Design the piston of a double-acting air cylinder with a 16 mm bore. The rod carries it, so only its seal should touch the bore.
- Rod: 8 mm, with a shoulder chamfered 0.3 mm and an M5 stud 7.5 mm long; the shoulder sits 0.5 mm ahead of the piston's front bumper face.
- Bumper faces: 10 mm apart. Each takes a urethane ring with a 9.8 mm bore in a flange 0.95 mm thick, opening to 10.7 mm beyond it. The ring is 3 mm high and needs 1.5 mm of free squeeze.
- Seal: 16 x 11.4 x 1.8.
- Split ring magnet: 15.4 x 11.4 x 3.
- Load: 855 N along the rod, both ways, at up to 1.0 MPa.
- No air may leak past the rod joint.
- Quantity: 20,000 a year.

Everything here is round about one axis, so I turn it complete from 6061-T6 bar in one chucking. The skirt is 15.8 mm, 0.1 mm clear of the bore all round.

Two grooves share an 11.4 mm root: 2.2 mm wide for the seal and 3.1 for the magnet, with a 1.4 mm land between. Under the grooves 82 mm² is left round the thread, so 855 N gives 10 MPa there. The rod's shoulder bears on about 18 mm², which sees 47 MPa.

A hub 1.5 mm high stands on each face. Its 9.8 mm neck and 10.6 mm lip let the bumper snap on without glue, and half the bumper's height stays free to squeeze.

The rod's shoulder sits in an 8 mm seat, 1 mm deep, which centres it better than the thread would. The M5 thread behind is blind, so there is no leak path to seal.

The model, in CadQuery:

```python
"""Piston. The rear face of its skirt lies on z = 0, the rod comes in from +z."""

import math
import cadquery as cq

BORE = 16
EDGE = 0.3  # broken edges and hole mouths
M4, M5 = 4, 5
TAP_DRILL = {M4: 3.3, M5: 4.2}
DRILL_POINT = 140
ROD_D = 8
PISTON_D, PISTON_L = BORE - 0.2, 10  # the rod carries it; only its seal touches the bore
HUB_L, HUB_D, HUB_LIP_D, HUB_LIP_L = 1.5, 9.8, 10.6, 0.5  # a bumper snaps behind each lip
PISTON_SPIGOT, PISTON_THREAD, PISTON_DRILL = 1, 9.7, 11
GROOVE_D, LAND, SEAL_GROOVE_W, MAGNET_GROOVE_W = 11.4, 1.4, 2.2, 3.1
SEAL_Z, MAGNET_Z = LAND, 2 * LAND + SEAL_GROOVE_W


def point_length(d):
    """Length of a drill's point."""
    return d / 2 / math.tan(math.radians(DRILL_POINT / 2))


def turned(outline):
    """The solid that an outline of (radius, z) sweeps about z."""
    return cq.Workplane("XZ").polyline(outline).close().revolve(360, (0, 0), (0, 1))


def tapped(d, thread, depth):
    """Outline of a blind tapped hole with a countersunk mouth."""
    core = TAP_DRILL[d]
    return [(0, 0), (d / 2 + EDGE, 0), (d / 2, EDGE), (d / 2, thread), (core / 2, thread), (core / 2, depth), (0, depth + point_length(core))]


def bored(d, depth, mouth=EDGE):
    """Outline of a flat-bottomed bore with a chamfered mouth."""
    return [(0, 0), (d / 2 + mouth, 0), (d / 2, mouth), (d / 2, depth), (0, depth)]


def facing_down(outline, z):
    """The turned solid of an outline that runs down from z."""
    return turned(outline).rotate((0, 0, 0), (1, 0, 0), 180).translate((0, 0, z))


def ring_groove(root_d, outer_d, z, width):
    """Outline of a groove between two diameters."""
    return [(root_d / 2, z), (outer_d / 2, z), (outer_d / 2, z + width), (root_d / 2, z + width)]


neck, lip = HUB_D / 2, HUB_LIP_D / 2
hub = [(0, 0), (neck, 0), (neck, HUB_L - HUB_LIP_L), (lip, HUB_L - HUB_LIP_L), (lip, HUB_L - EDGE), (lip - EDGE, HUB_L), (0, HUB_L)]
piston = cq.Workplane("XY").circle(PISTON_D / 2).extrude(PISTON_L).edges("%CIRCLE").chamfer(EDGE)
for z, width in ((SEAL_Z, SEAL_GROOVE_W), (MAGNET_Z, MAGNET_GROOVE_W)):
    piston = piston.cut(turned(ring_groove(GROOVE_D, BORE, z, width)))
piston = piston.union(facing_down(hub, 0)).union(turned(hub).translate((0, 0, PISTON_L)))
# Seat and thread for the rod; the thread is blind, so no air leaks along it
piston = piston.cut(facing_down(bored(ROD_D, PISTON_SPIGOT), PISTON_L + HUB_L))
piston = piston.cut(
    facing_down(tapped(M5, PISTON_THREAD - PISTON_SPIGOT, PISTON_DRILL - PISTON_SPIGOT), PISTON_L + HUB_L - PISTON_SPIGOT)
)

result = piston
```
